- The middle pivot of a scissor lift, joining one outer arm to the inner arm beside it.
- Outer arm: a steel boss 101 mm long, bored 60.00 mm. The pin must stay fixed in it.
- Inner arm: 7.5 mm further in, a boss of the same length with two bronze bushes, 60 mm bore and 48 mm long, 5 mm apart. It swings 40 degrees on the pin.
- Beyond the inner boss, 7.5 mm is taken by shims, a washer and play; the stack must be held there.
- The pin is supported only in the outer arm. Load: 80 kN across it at full load, about 115 kN if the lift stalls.
- Grease has to reach the bushes from the inner end.
- Slow movement, 20 lifts a day for 15 years; 48 pins a year.

This pin is a cantilever, and bends most where it leaves the outer boss. With the load in the middle of the inner boss, 58 mm away, a stall gives 115 × 58 = 6.7 kN m, or 315 MPa in a solid 60 mm section. Mild steel would yield, so it is 42CrMo4.

That place is kept clean. The pressed length is 60.06 mm and the journal 59.94 mm, so there is no real shoulder, and the grease bore stops before it. The bore comes from the inner end and leaves sideways at 159 mm from the head, in the gap between the bushes.

An 88 × 10 mm head stops the pin against the outer boss. A circlip groove at 217 mm holds the stack at the far end, where nothing bends.

The pin is turned, induction-hardened on the journal against wear, and ground.

The model, in build123d:

```python
"""Centre pin. Pressed into the outer arm up to its head; the inner arm turns on the journal. It has no shoulder where it bends most."""

from build123d import *

RUNNING = 0.06  # a pin in its bush or boss
PRESS = 0.06  # steel in steel
LEAD = 1  # lead-in chamfer
CIRCLIPS = {60: (57, 2, 2.15), 70: (67, 2.5, 2.65)}  # DIN 471: groove diameter, ring thickness, groove width
BOSS_L = 101
THRUST_T = 3
THRUST_PLAY = 0.5
SHIM_PACK = 4  # shim rings beside each boss, chosen between 0 and 8 to suit the frames as welded
BOSS_GAP = THRUST_T + SHIM_PACK + THRUST_PLAY
CENTRE_PIN = 60
PIN_HEAD_D = 88
PIN_HEAD_T = 10
CLIP_LAND = 7  # shaft beyond a circlip's inner face
NIPPLE_D, NIPPLE_PITCH, NIPPLE_THREAD, GREASE_CROSS, GREASE_PAST = 12, 1.5, 10, 5, 3
UP = (Align.CENTER, Align.CENTER, Align.MIN)
DOWN = (Align.CENTER, Align.CENTER, Align.MAX)


def ring(d, bore, length, lead=LEAD):
    with BuildPart() as part:
        Cylinder(d / 2, length, align=UP)
        Hole(bore / 2)
        if lead:
            chamfer(part.edges().filter_by(GeomType.CIRCLE), lead)
    return part.part


def stepped_shaft(start, *steps):
    """Along z from start; each step is a diameter and the z where it ends. Both ends are chamfered."""
    with BuildPart() as part:
        for d, end in steps:
            with Locations((0, 0, start)):
                Cylinder(d / 2, end - start, align=UP)
            start = end
        rims = part.edges().filter_by(GeomType.CIRCLE).sort_by(Axis.Z)
        chamfer([rims[0], rims[-1]], LEAD)
    return part.part


def clip_groove(d, z, way=1):
    """The groove of a DIN 471 circlip that bears at z."""
    floor, _, width = CIRCLIPS[d]
    return Pos(0, 0, min(z, z + way * width)) * ring(d + 2, floor, width, 0)


def grease_way(mouth, outlet, d):
    """From a nipple at z = mouth down the axis, and out toward +y at z = outlet."""
    with BuildPart() as part:
        with Locations((0, 0, mouth)):
            Cylinder(NIPPLE_D / 2, NIPPLE_THREAD, align=DOWN)
            Cylinder((NIPPLE_D - NIPPLE_PITCH) / 2, mouth - outlet + GREASE_PAST, align=DOWN)
        with Locations(Location((0, 0, outlet), (-90, 0, 0))):
            Cylinder(GREASE_CROSS / 2, d, align=UP)
    return part.part


CENTRE_CLIP, CENTRE_OUTLET = 2 * (BOSS_L + BOSS_GAP), 1.5 * BOSS_L + BOSS_GAP  # from under the centre pin's head

with BuildPart() as part:
    add(stepped_shaft(-PIN_HEAD_T, (PIN_HEAD_D, 0), (CENTRE_PIN + PRESS, BOSS_L), (CENTRE_PIN - RUNNING, CENTRE_CLIP + CLIP_LAND)))
    add(clip_groove(CENTRE_PIN, CENTRE_CLIP), mode=Mode.SUBTRACT)
    add(grease_way(CENTRE_CLIP + CLIP_LAND, CENTRE_OUTLET, CENTRE_PIN), mode=Mode.SUBTRACT)

result = part.part
```
